This part ends the inward stroke of a rear shock absorber softly. It sits round the 16 mm piston rod, in a steel cup, and the end of the damper body comes down on it.

Measure from the cup's floor. The cup is 42 mm across inside, with a 4 mm corner radius and a wall 8 mm high. The rod is 14 mm thick up to 1.5 mm, then widens to 16 mm at 4.5 mm. The body's end is a flat face 50 mm across, with an 18 mm hole for the rod. It stands at 108 mm when extended and at 18 mm at full stroke. It must not come below 10 mm in the hardest landing, when the stop should carry 6.5 kN.

Resistance should begin in the last 20 mm of stroke, gently, and rise steeply. The part must stay put on the rod. Wet and dirty; 20,000 a year.

From 33 mm down to 10 mm is a crush of 70%. Solid rubber keeps its volume and would have to burst sideways out of the cup, so I use microcellular polyurethane foam, which closes its own pores.

At 33 mm tall it meets the body 75 mm into the stroke, which leaves 15 mm of working crush and more for a hard landing. The shape makes the rise: a slim tip, 25 mm across, gives way first, then the shoulder, then the 40 mm base, which is 17 mm tall. Outer corners are rounded by 3.5 mm, so the base sits down into the cup's corner.

The bore tapers from 16.8 mm at the base to 15.2 mm at the tip. The tip passes the 14 mm length freely and then grips the 16 mm rod by 0.4 mm a side. The whole is moulded in one piece. Whether it reaches 6.5 kN at 10 mm depends on the foam's density, and has to be tested.

CAD program (CadQuery, mm):

```python
"""Bump stop."""

import cadquery as cq

ROD_D = 16
BUMP_D, BUMP_BASE, BUMP_WAIST, BUMP_TIP, BUMP_L, BUMP_R, BUMP_GRIP = 40, 17, 31, 25, 33, 3.5, 0.4

stop = (
    cq.Workplane("XZ")
    .polyline([
        (ROD_D / 2 + BUMP_GRIP, 0),
        (BUMP_D / 2, 0),
        (BUMP_D / 2 - 1, BUMP_BASE),
        (BUMP_WAIST / 2, BUMP_BASE + 5),
        (BUMP_TIP / 2, BUMP_L),
        (ROD_D / 2 - BUMP_GRIP, BUMP_L),
    ])
    .close()
    .revolve(360, (0, 0, 0), (0, 1, 0))
    .edges("%CIRCLE")
    .filter(lambda e: e.radius() > ROD_D / 2 + 1)
    .fillet(BUMP_R)
)

result = stop
```
